A tracked machine widens by pushing its two tracks apart with two hydraulic rams. This plate ties the inner ends of both rams to the chassis. One plate lies above the ram eyes and an identical one below.

Datum: the point midway between two parallel chassis tubes.
- The tubes are 80 mm square steel; their facing sides are 100 mm apart.
- The rams lie back to back, parallel to the tubes. Their upright 20 mm pins stand 25 mm either side of the datum, on the centre line.
- Each ram's 50 mm barrel begins 32 mm outboard of its pin and is thicker than the eye, so the plate must end before it.
- Each ram pushes with up to 20 kN or pulls with 12 kN, shared by the two plates. One ram may work alone.
- Mud and water reach the part.
- 240 a year.

The plate has to carry 10 kN from either pin into two tubes, so the simplest shape is a bridge across the 100 mm between them. It is laser-cut from 8 mm S355, welded along both tubes and powder-coated with the chassis. It is 98 mm wide. The full 100 mm could be 1 mm too wide: each 80 mm tube may be 0.8 mm oversize, so the chassis's side plates hold it in openings 81 mm wide, and tubes that lie against the inner edges of these leave only 99 mm between them. The welds bridge the gap, nominally 1 mm a side.

It is 94 mm long. That leaves 22 mm from each pin's centre to the end, and 10 mm free before the ram's barrel. In pull, 6 kN acts on two strips beside the hole, each 11.8 × 8 mm: 32 N/mm² in shear. In push, the pin bears with 10,000 / (20 × 8) = 62 N/mm².

The holes are 20.3 mm, so a 20 mm pin slips in without machining after the weld. When both rams push, their forces meet within the plate and hardly load the welds. The outline is symmetrical, so the same piece serves above and below.

The part in FreeCAD (millimetres):

```python
"""Gauge anchor.

x runs along the tubes. The datum midway between them lies at x = 0, y = -110; the plate's underside is at z = 0."""

import FreeCAD as App
import Part
from FreeCAD import Vector

LEFT, RIGHT = SIDES = (-1, 1)
PIN_PLAY = 0.3  # a pin in a laser-cut lug

LUG_T = 8
LUG_R = 22
BEAM_YS = {LEFT: (70, -200), RIGHT: (-20, -290)}
SLEEVE = 80
WELD_GAP = 1  # a side, to a tube of nominal size in its nominal place
GAUGE_Y = -110
GAUGE_ANCHOR_X = 25

xs = (-GAUGE_ANCHOR_X - LUG_R, GAUGE_ANCHOR_X + LUG_R)
ys = (BEAM_YS[LEFT][1] + SLEEVE / 2 + WELD_GAP, BEAM_YS[RIGHT][0] - SLEEVE / 2 - WELD_GAP)

anchor = Part.makeBox(xs[1] - xs[0], ys[1] - ys[0], LUG_T, Vector(xs[0], ys[0], 0))
for s in SIDES:
    anchor = anchor.cut(Part.makeCylinder((20 + PIN_PLAY) / 2, LUG_T, Vector(s * GAUGE_ANCHOR_X, GAUGE_Y, 0)))

result = anchor
Part.show(result)
```
